The visible end of a toggle bolt closes an M3 x 0.5 threaded rod and is what the installer turns, first with his fingers and then with a 1 x 5.5 mm flat screwdriver. Turning it clockwise must turn the rod too. It pulls with 200 N on a washer 0.8 mm thick with a 6 mm hole, and should centre that washer. Below the washer lies a fixture at least 3 mm thick, with a hole of 6 mm or more, and then a 14 mm hole in the wall. Washer and cap together may stand 6 mm above the fixture. The rod needs at least 4.5 mm of thread. Rooms are dry, the look should be finished, and a million pieces a year have to come cheaply.

Thread, floor and slot need more height than the 6 mm allowed, so part of the cap goes below the surface. A neck 5.2 mm across and 4 mm long passes through the washer, and a cone above it centres on the washer's hole. Of the 8.5 mm length, 4.3 mm stays above the washer.

The thread is 5 mm deep and blind. The rod jams at its end, so cap and rod turn together clockwise. The tapping hole goes on to 6.5 mm to give the tap room, which leaves a 1 mm floor under the slot.

The rim is 8.3 mm across with 30 straight knurl grooves for the fingers. The slot in the domed top is 1.2 mm wide and 1 mm deep for the blade.

Brass C260 is headed to shape with a hollow neck, which wastes little metal, then slotted, knurled, tapped, tumbled and nickel plated for its look.

CAD program (CadQuery, mm):

```python
"""Cap nut."""

import math

import cadquery as cq

THREAD, PITCH = 3, 0.5  # ISO metric M3, 6g in 6H after plating
CORE = THREAD - PITCH
CAP_LENGTH, CAP_D = 8.5, 8.3
NECK_LENGTH, NECK_D = 4, 5.2
CONE, RIM, RIM_ROUND = 0.8, 2.1, 0.8
KNURL_TEETH, KNURL_DEPTH = 30, 0.2
SLOT_WIDTH, SLOT_DEPTH = 1.2, 1  # takes an ISO 2380 blade of 1 x 5.5
CAP_THREAD, CAP_HOLE = 5, 6.5  # depths; the rod jams at the thread's end, so the cap drives it
MOUTH = 3.2  # countersink where the rod enters


def cap_profile():
    """Half section of the cap's outside: neck, cone, rim and dome."""
    rim_top = NECK_LENGTH + CONE + RIM
    half_angle = math.atan2(CAP_LENGTH - rim_top, CAP_D / 2)
    dome_r = CAP_D / 2 / math.sin(2 * half_angle)
    dome_middle = (
        dome_r * math.sin(half_angle),
        CAP_LENGTH - dome_r * (1 - math.cos(half_angle)),
    )
    return (
        cq.Workplane("XZ")
        .moveTo(0, 0)
        .lineTo(NECK_D / 2, 0)
        .lineTo(NECK_D / 2, NECK_LENGTH)
        .lineTo(CAP_D / 2, NECK_LENGTH + CONE)
        .lineTo(CAP_D / 2, rim_top)
        .threePointArc(dome_middle, (0, CAP_LENGTH))
        .close()
    )


slot = (
    cq.Workplane("XY", origin=(0, 0, CAP_LENGTH))
    .rect(CAP_D, SLOT_WIDTH)
    .extrude(-SLOT_DEPTH)
)

# straight knurl
knurl = (
    cq.Workplane("XY")
    .polarArray(CAP_D / 2, 0, 360, KNURL_TEETH)
    .polygon(4, 2 * KNURL_DEPTH)
    .extrude(CAP_LENGTH)
)

result = (
    cap_profile()
    .revolve(360, (0, 0, 0), (0, 1, 0))
    .edges("%CIRCLE")
    .filter(lambda e: abs(e.radius() - CAP_D / 2) < 1e-6)
    .fillet(RIM_ROUND)
    .faces("<Z")
    .workplane()
    .hole(CORE, CAP_HOLE)
    .faces("<Z")
    .workplane()
    .cskHole(THREAD, MOUTH, 90, CAP_THREAD)
    .cut(slot)
    .cut(knurl)
)
```
